- Seals the lid of a pool cleaner's electrics box against 2 m of water, 20 kPa, for the product's life.
- It lies in a groove 3.3 mm wide and 1.9 mm deep in the box's flange. The groove's centreline is a rectangle of 105 × 135 mm with 15.5 mm corners.
- The lid is flat and closes hard onto the flange, drawn down by twelve screws no more than 48 mm apart.
- Both neighbours are moulded plastic and may be slightly wavy.
- Water at 10 to 35 °C, chlorinated.
- The fitter lays it in by hand; it must not twist.
- 50,000 a year.

The flange and lid set the gap, so the section alone decides the squeeze. A round cord of 2.5 mm in a 1.9 mm groove is pressed by 0.6 mm, or 24%. That follows some waviness between screws without a heavy load on the plastic.

Rubber moves but doesn't shrink in volume, so it needs room. The cord's section is 4.9 mm² and the groove's 6.3 mm², so the groove is 78% full.

Silicone is soft and keeps its spring for years at these temperatures. The gasket is pressed as a closed ring, already shaped to the groove's rectangle and corners. A cut and glued cord would have a joint that can leak, and would have to be bent round the corners. The mould parts at the cord's widest line, so the flash lies at the sides, away from the two faces that seal.

The model, in CadQuery:

```python
"""Lid gasket."""

import cadquery as cq

BOX = (104, 134, 15)
GASKET_D = 2.5
GASKET_OUT = 0.5


def oblong(size, grow=0.0):
    """The outline of a rounded rectangle (width, length, corner), grown all round."""
    x, y, r = size[0] / 2 + grow, size[1] / 2 + grow, size[2] + grow
    return (
        cq.Workplane("XY")
        .moveTo(x, y - r)
        .lineTo(x, r - y)
        .tangentArcPoint((-r, -r))
        .lineTo(r - x, -y)
        .tangentArcPoint((-r, r))
        .lineTo(-x, y - r)
        .tangentArcPoint((r, r))
        .lineTo(x - r, y)
        .tangentArcPoint((r, -r))
        .close()
    )


def make_lid_gasket():
    """A round cord, drawn free; the lid squeezes it by a quarter"""
    start = (BOX[0] / 2 + GASKET_OUT, BOX[1] / 2 - BOX[2], 0)
    return (
        cq.Workplane("XZ", origin=start)
        .circle(GASKET_D / 2)
        .sweep(oblong(BOX, GASKET_OUT))
    )


result = make_lid_gasket()
```
